A soldering robot's base needs a front that holds its controls and closes the 658 mm between two end cheeks. Sizes are from the machine's middle, its nose and the base's underside. Each cheek has three M4 screws, 40, 6.5 and 39 mm behind the nose at heights of 6.5, 46 and 109.5 mm. Deck and floor begin 47.3 mm back; the deck's top, at 116 mm, runs on flush.

The operator looks down on five 19 mm push buttons, 57, 98, 139, 180 and 262 mm to the right, and strikes a 16 mm emergency stop at 221 mm. At 20 mm height sit two snap-in rockers of 28 x 22 mm, at 136 and 227 mm, and a 9-pin D socket with M3 posts, 226 mm to the left. The rockers stand 6.5 mm proud and mustn't be knocked. Wiring is from behind. Flux fumes; 300 yearly.

The front has to be a control panel and a part of the frame at once. One extruded section in 6063-T6 does both; it is sawn to 658 mm, milled, drilled and anodised. Three screw ports run through it and are threaded 13 mm deep at each end, so the cheeks need no brackets.

Buttons and stop sit on a face that slopes 50 degrees from the horizontal, towards the eyes and hand of someone at the bench. Below the nose the front steps back 7 mm. The rockers, 6.5 mm proud, therefore stay behind the nose and are not knocked.

The section is open at the back, so panel nuts can be tightened and wires soldered before the rail is fitted. Its walls are 3 mm thick, which gives the socket's M3 posts 3 / 0.5 = 6 turns of thread. A 4 mm hole in the lower flange takes an earth stud.

CAD program (CadQuery, mm):

```python
"""Front rail."""

import math
import cadquery as cq

PITCH = {2: 0.4, 3: 0.5, 4: 0.7, 5: 0.8, 6: 1, 8: 1.25}
BASE_H = 116
BASE_HALF = 335
CHEEK_T = 6
CHEEK_D = 47
NOSE_LOW, NOSE_HIGH, NOSE_STEP, SLOPE_RUN, FRONT_WALL = 36, 74, 7, 35, 3
FRONT_OUTLINE = [(CHEEK_D, BASE_H), (SLOPE_RUN, BASE_H), (0, NOSE_HIGH), (0, NOSE_LOW), (NOSE_STEP, NOSE_LOW), (NOSE_STEP, 0), (CHEEK_D, 0)]
FRONT_PORTS = [(40, 6.5), (6.5, 46), (39, 109.5)]
FRONT_HALF = BASE_HALF - CHEEK_T
BUTTON_X, BUTTON_PITCH, STOP_PLACE = 57, 41, 4
BUTTON_HOLE, STOP_HOLE, ROCKER_HOLE, ROCKER_HOLE_R, SOCKET_HOLE = 19.5, 16.3, (28, 22), 1.7, (21, 11.4)
ROCKER_X, SOCKET_X, SWITCH_Z, SOCKET_SCREWS = (136, 227), -226, 20, 25
FRONT_EARTH_AT = (295, 22)

SLOPE = cq.Plane(
    origin=(0, SLOPE_RUN / 2, (NOSE_HIGH + BASE_H) / 2),
    xDir=(1, 0, 0),
    normal=(0, NOSE_HIGH - BASE_H, SLOPE_RUN),
)
BUTTONS = [(BUTTON_X + k * BUTTON_PITCH, 0) for k in range(6) if k != STOP_PLACE]
STOP = (BUTTON_X + STOP_PLACE * BUTTON_PITCH, 0)
ROCKERS = [(x, SWITCH_Z) for x in ROCKER_X]
SOCKET_POSTS = [(SOCKET_X + side * SOCKET_SCREWS / 2, SWITCH_Z) for side in (-1, 1)]


def drill(plane, points, d, depth):
    """Cutters for holes down from the plane. Through threads are drawn so, at their major diameter."""
    return cq.Workplane(plane).pushPoints(points).circle(d / 2).extrude(-depth)


def inset(points, by):
    """The open line that runs parallel to points, on their left."""
    line = [cq.Vector(*p) for p in points]
    normals = [cq.Vector(a.y - b.y, b.x - a.x).normalized() for a, b in zip(line, line[1:])]
    moved = [p + (m + n) * (by / (1 + m.dot(n))) for p, m, n in zip(line, [normals[0], *normals], [*normals, normals[-1]])]
    return [(p.x, p.y) for p in moved]


def d_shell(width, height):
    """Outline of a D socket's shell."""
    top = width / 2
    bottom = top - height / math.tan(math.radians(80))
    return [(-bottom, -height / 2), (bottom, -height / 2), (top, height / 2), (-top, height / 2)]


part = (
    cq.Workplane("YZ")
    .polyline(FRONT_OUTLINE + inset(FRONT_OUTLINE, FRONT_WALL)[::-1])
    .close()
    .extrude(FRONT_HALF, both=True)
    .edges("|X")
    .filter(lambda e: (round(e.Center().y, 3), round(e.Center().z, 3)) in FRONT_OUTLINE[1:-1])
    .fillet(1)
)

# Bosses of an extrusion, with bores at the tap's core size.
ports = cq.Workplane("YZ").pushPoints(FRONT_PORTS)
part = part.union(ports.circle(9 / 2).extrude(FRONT_HALF, both=True))
part = part.cut(ports.circle((4 - PITCH[4]) / 2).extrude(FRONT_HALF, both=True))
for sign in (-1, 1):
    end = cq.Plane(origin=(sign * FRONT_HALF, 0, 0), xDir=(0, 1, 0), normal=(1, 0, 0))
    part = part.cut(drill(end, FRONT_PORTS, 4, sign * 13))

part = part.cut(drill(SLOPE, BUTTONS, BUTTON_HOLE, FRONT_WALL))
part = part.cut(drill(SLOPE, [STOP], STOP_HOLE, FRONT_WALL))  # 16 hole

front = cq.Plane.named("XZ", origin=(0, NOSE_STEP, 0))
part = part.cut(
    cq.Workplane(front)
    .pushPoints(ROCKERS)
    .rect(*ROCKER_HOLE)
    .extrude(-FRONT_WALL)
    .edges("|Y")
    .fillet(ROCKER_HOLE_R)
)
part = part.cut(
    cq.Workplane("XZ", origin=(SOCKET_X, NOSE_STEP, SWITCH_Z))
    .polyline(d_shell(*SOCKET_HOLE))
    .close()
    .extrude(-FRONT_WALL)
    .edges("|Y")
    .fillet(2)
)  # D-sub, shell size E
part = part.cut(drill(front, SOCKET_POSTS, 3, FRONT_WALL))
part = part.cut(drill(cq.Plane.named("XY", origin=(0, 0, FRONT_WALL)), [FRONT_EARTH_AT], 4, FRONT_WALL))

result = part
```
